Under a reducer, a small coupling joins the spindle's tail to an encoder and turns with it at up to 29 rpm. This part keeps fingers and hanging cables away from it. It stands on a 2 mm steel bracket plate, 56 mm wide and centred on the shaft; heights count from that plate's top. Three screw heads of 5.6 mm lie on the plate on a 40 mm circle and must stay free. The coupling is 20 mm across. Its two clamp screws sit 12.5 and 28.5 mm up, and both must be tightened from the front with a hex key once everything is in place. A cam of 90 mm turns above, with its underside at 55 mm. The air is dusty, and there is no load except a knock. 800 a year.

A piece of tube does it. I saw 50 x 1.5 mm S235 tube to 52 mm, which leaves 3 mm under the turning cam: enough not to rub, too little for a finger.

The screw heads reach out to a diameter of 45.6 mm, and the tube's bore is 47 mm, so it passes round them. Outside, 50 mm on a 56 mm plate leaves 3 mm at each side for a weld. Welded on, the guard can't be left off after service.

Two 7.5 mm holes through the front wall, 12.5 and 28.5 mm up, lead the key to the clamp screws. They are in one side only, and the rest stays closed. The coupling turns 15 mm behind their mouths, and ISO 13857 asks for 20 mm behind a round hole of over 8 and up to 10 mm: through 9 mm holes a fingertip could reach it. Up to 8 mm, 5 mm is enough. At 7.5 mm a hole drilled a little wide still keeps under that limit, and the key still passes.

The part in build123d (millimetres):

```python
"""Coupling sleeve. It stands on the sensor bracket and covers the coupling and the spindle's tail, up to the cam.
Heights are the machine's: the bracket plate's top lies at z = 418. The front is -Y."""

from build123d import *

HOME_Z = 478
HOME_T = 10
BRACKET_T = 2
ENCODER_Z = 416
COUPLING_Z, COUPLING_L, COUPLING_HUB = ENCODER_Z + 10, 25, 9
SLEEVE_D, SLEEVE_WALL, SLEEVE_Z = 50, 1.5, (ENCODER_Z + BRACKET_T, HOME_Z - HOME_T / 2 - 3)
KEY_HOLE_D, KEY_HOLE_Z = 7.5, (COUPLING_Z + COUPLING_HUB / 2, COUPLING_Z + COUPLING_L - COUPLING_HUB / 2)  # to the coupling's clamp screws; over 8 a fingertip could reach the coupling
BOTTOM = (Align.CENTER, Align.CENTER, Align.MIN)


def ring(bore, d, width):
    with BuildPart() as part:
        Cylinder(d / 2, width, align=BOTTOM)
        Hole(bore / 2)
    return part.part


with BuildPart() as part:
    with Locations((0, 0, SLEEVE_Z[0])):
        add(ring(SLEEVE_D - 2 * SLEEVE_WALL, SLEEVE_D, SLEEVE_Z[1] - SLEEVE_Z[0]))
    with Locations(*[Pos(0, 0, z) * Rot(90, 0, 0) for z in KEY_HOLE_Z]):
        Cylinder(KEY_HOLE_D / 2, SLEEVE_D, align=BOTTOM, mode=Mode.SUBTRACT)

result = part.part
```
